Operators read and set an oven from this front plate. It is riveted to the flat front of a steel control box, 1 mm thick, 600 long and 145 high; the plate's centre goes at mid-length, 74 above the lower edge. Coordinates are from that centre.

Rivets of 3 diameter sit at (±145, ±45). Through plate and box pass a controller, cut-out 68 square, at (−101, 5), and two rockers, for heat and conveyor, at (46, −2) and (79, −2). The rockers need 22 × 28 in the box and have spring barbs, 29.2 over their tips, which must catch behind the box sheet only.

Three potentiometers with 8 mm bushes sit at x −39, 8 and 118, y −1. They set upper heat, lower heat and conveyor speed, in that order. Their locating lugs end inside the box sheet. Each gets a knob with a 28 mm skirt, turning 270°, and the user needs a scale that won't wear off. 400 a year.

A scale that lasts should be cut into the plate, not printed. The fascia is 1 mm aluminium 5052, laser cut and engraved in one set-up, then anodised. It stays flat, with no folds.

At 300 × 100 mm it leaves 5 mm from each rivet's centre to the edge. Its corners are rounded to 2 mm.

Round each knob are seven marks, 45° apart over the 270° of travel. They run from radius 15 to 18 mm, so they start 1 mm outside the skirt and stay visible at any setting. Each is 0.3 mm wide and 0.3 mm deep.

The rockers' windows are 29.4 mm high instead of 28, so the barbs pass the soft aluminium freely and snap in the steel behind. The bushes get 8.6 mm holes. There are no holes for the locating lugs: they end in the box sheet, and the fascia hides them.

The three knobs look alike, and without names neither they nor the rockers would say what they do. So UPPER HEAT, LOWER HEAT and SPEED are engraved under the knobs, and HEAT and CONVEYOR under the rockers, in letters about 4 mm high and 0.3 mm deep. They are centred 30 mm below the plate's centre, which leaves 13 mm between the knobs' skirts and the letters.

The part in CadQuery (millimetres):

```python
"""Fascia."""

import cadquery as cq

SHEET = 1
BOTH = (-1, 1)
FASCIA_W = 300
FASCIA_H = 100
RIVETS = [(x * (FASCIA_W / 2 - 5), y * (FASCIA_H / 2 - 5)) for x in BOTH for y in BOTH]
CONTROLLER_AT, CONTROLLER_CUT = (-101, 5), 68  # IEC 61554 cut-out for 72 x 72
KNOBS = [(x, -1) for x in (-39, 8, 118)]
KNOB_TURN, TICKS, TICK_FROM, TICK_TO = 270, 7, 15, 18
ROCKERS = [(46, -2), (79, -2)]
ROCKER_CUT = (22, 28)
BARBS = 1.4
NAMES = [*zip(("UPPER HEAT", "LOWER HEAT", "SPEED"), KNOBS), *zip(("HEAT", "CONVEYOR"), ROCKERS)]
NAMES_Y, FONT_SIZE = -30, 5.6  # gives capitals about 4 high

fascia = (
    cq.Workplane("XY")
    .rect(FASCIA_W, FASCIA_H)
    .extrude(-SHEET)
    .edges("|Z")
    .fillet(2)
)

fascia = (
    fascia.cut(
        cq.Workplane("XY")
        .pushPoints([CONTROLLER_AT])
        .rect(CONTROLLER_CUT, CONTROLLER_CUT)
        .extrude(-SHEET)
    )
    .cut(
        cq.Workplane("XY")
        .pushPoints(ROCKERS)
        .rect(ROCKER_CUT[0], ROCKER_CUT[1] + BARBS)
        .extrude(-SHEET)
    )
    .cut(cq.Workplane("XY").pushPoints(KNOBS).circle(4.3).extrude(-SHEET))
    .cut(cq.Workplane("XY").pushPoints(RIVETS).circle(1.6).extrude(-SHEET))
)

for x, y in KNOBS:
    tick_marks = (
        cq.Workplane("XY", origin=(x, y, 0))
        .polarArray((TICK_FROM + TICK_TO) / 2, 90 - KNOB_TURN / 2, KNOB_TURN, TICKS)
        .rect(TICK_TO - TICK_FROM, 0.3)
        .extrude(-0.3)
    )
    fascia = fascia.cut(tick_marks)

for name, (x, _) in NAMES:
    letters = cq.Workplane("XY", origin=(x, NAMES_Y, 0)).text(name, FONT_SIZE, -0.3)
    fascia = fascia.cut(letters)

result = fascia
```
